- Job: joins two neighbouring AAA cells in series at one end of a toy's cell bay, and presses on both.
- Datum: midway between the two cell axes, at the nominal end face of the cells; x points away from the cells, z up.
- Cells: axes at y = ±5.8 mm, 43.5 to 44.5 mm long, nominally 44.3 mm, with a like contact at the far end. One shows a flat end, the other a 3.7 mm nub.
- Bay roof: z = 5.4 to 7.0. Above each cell it has a window from x = −1.05 to 2.15, 6.6 mm wide. The bay's end wall stands at x = 2.15.
- Support: one post, 5 mm across, top at z = 7.6, centred at x = 8.35, y = 0, with a 1.7 mm pilot hole for a 2.2 × 6.5 mm thread-forming screw.
- Current: up to 1.1 A.
- Cells slide in from below, many times over.
- 120,000 a year.

The contact has to be spring and conductor at once, so I stamp and bend it from 0.3 mm phosphor bronze and plate it with nickel.

One foot, 17.6 mm wide, lies on the post and carries two fingers, each 6 mm wide, that drop through the windows. The foot is the link between the cells, so nothing is soldered. A single 2.4 mm hole takes the screw.

With a nominal cell in place, each finger leans 8 degrees toward it and touches it with a rounded knee at the cell's axis, where it meets nub or flat end equally well. Below the knee the tip turns away by 35 degrees, so a centred cell pushed up from below slides past it. With no cell in, though, the tip ends only about 0.1 mm behind the face of such a cell, and one pushed straight up off centre can catch. The toy's instructions should have each cell put in one end first, pressed against that finger.

The model shows the contact free, as it leaves the press. Each finger is bent 6.9 degrees further toward the cell than it leans with a 44.3 mm one in place, so the free knee stands at x = −0.8 mm. Bent to the 8 degrees alone it would only touch such a cell, and a 43.5 mm one would lie 0.8 mm loose between its two contacts.

The foot stands 0.6 mm clear of the roof and flexes with the fingers, which softens the spring to about 3.5 N/mm at each knee. The contact at the far end takes half of any difference in length, so the cells press the free knee back by 0.4 to 0.9 mm, which gives 1.4 to 3.2 N. With the bend a degree out either way, 0.13 mm at the knee, I estimate 0.9 to 3.6 N over the range of cell lengths. At 3.6 N the finger's root sees 3.6 × 7.7 / 0.09 = 310 MPa, which hard-rolled bronze can take. The 0.9 N on short cells is to be tested.

The model, in build123d:

```python
"""Link contact, drawn free, as it leaves the press. The brief's datum lies here at x = 22.15, y = 0, z = 12.2."""

import math
from build123d import *

THIN = 1.6
SMALL_HOLE = 2.4
CELL_L = 44.3
CELL_PITCH = 11.6
CELL_Z = 12.2
BAY_ROOF = 17.6
BAY_TOP = BAY_ROOF + THIN
CONTACT_T, CONTACT_W, CONTACT_LEAN, CONTACT_TIP, CONTACT_TIP_TURN, CONTACT_R, CONTACT_SCREW_X = 0.3, 6, 8, 2.5, 35, 0.9, 30.5
CONTACT_Z = BAY_TOP + 0.6
CONTACT_FREE = 6.9  # degrees that a free finger leans beyond CONTACT_LEAN: 0.8 at the knee
LINK_CONTACT = ((-CELL_PITCH / 2, CELL_PITCH / 2), CONTACT_SCREW_X + 3, [(CONTACT_SCREW_X, SMALL_HOLE)])  # fingers, end of the foot, holes


def polar(r, degrees):
    return r * math.cos(math.radians(degrees)), r * math.sin(math.radians(degrees))


def contact_leg():
    """Length of a finger's straight part, and x where its first bend begins; at CONTACT_LEAN the knee rests on a 44.3 mm cell."""
    leg = (CONTACT_Z - CONTACT_R - CELL_Z) / math.cos(math.radians(CONTACT_LEAN))
    return leg, CELL_L / 2 + CONTACT_R + CONTACT_T + polar(leg, CONTACT_LEAN)[1]


def contact(fingers, end, holes):
    """A cell contact over the +x end of the bay, with no cell in: a foot with its holes, and a finger at each y."""
    leg, start = contact_leg()
    lean = CONTACT_LEAN + CONTACT_FREE
    first, second = 180 - lean, 180 - lean + CONTACT_TIP_TURN
    root = Vector(start, CONTACT_Z - CONTACT_R)
    knee = root + Vector(polar(leg, first + 90))
    with BuildPart() as strip:
        with BuildSketch(Plane.XZ) as finger:
            with BuildLine():
                tips = []
                for r in (CONTACT_R, CONTACT_R + CONTACT_T):
                    Line((start + 1, root.Y + r), (start, root.Y + r))
                    Line(CenterArc(root, r, 90, first - 90) @ 1, knee + Vector(polar(r, first)))
                    tips.append(PolarLine(CenterArc(knee, r, first, CONTACT_TIP_TURN) @ 1, CONTACT_TIP, second + 90) @ 1)
                Line(*tips)
                Line((start + 1, CONTACT_Z), (start + 1, CONTACT_Z + CONTACT_T))
            make_face()
        for y in fingers:
            extrude(finger.sketch.moved(Location((0, y, 0))), CONTACT_W / 2, both=True)
        with BuildSketch(Plane.XY.offset(CONTACT_Z)) as foot:
            with Locations((start + 1, 0)):
                Rectangle(end - start - 1, 2 * max(fingers) + CONTACT_W, align=(Align.MIN, Align.CENTER))
            fillet(foot.vertices().group_by(Axis.X)[-1], 1)
            for x, d in holes:
                with Locations((x, 0)):
                    Circle(d / 2, mode=Mode.SUBTRACT)
        extrude(foot.sketch, CONTACT_T)
    return strip.part


result = contact(*LINK_CONTACT)
```
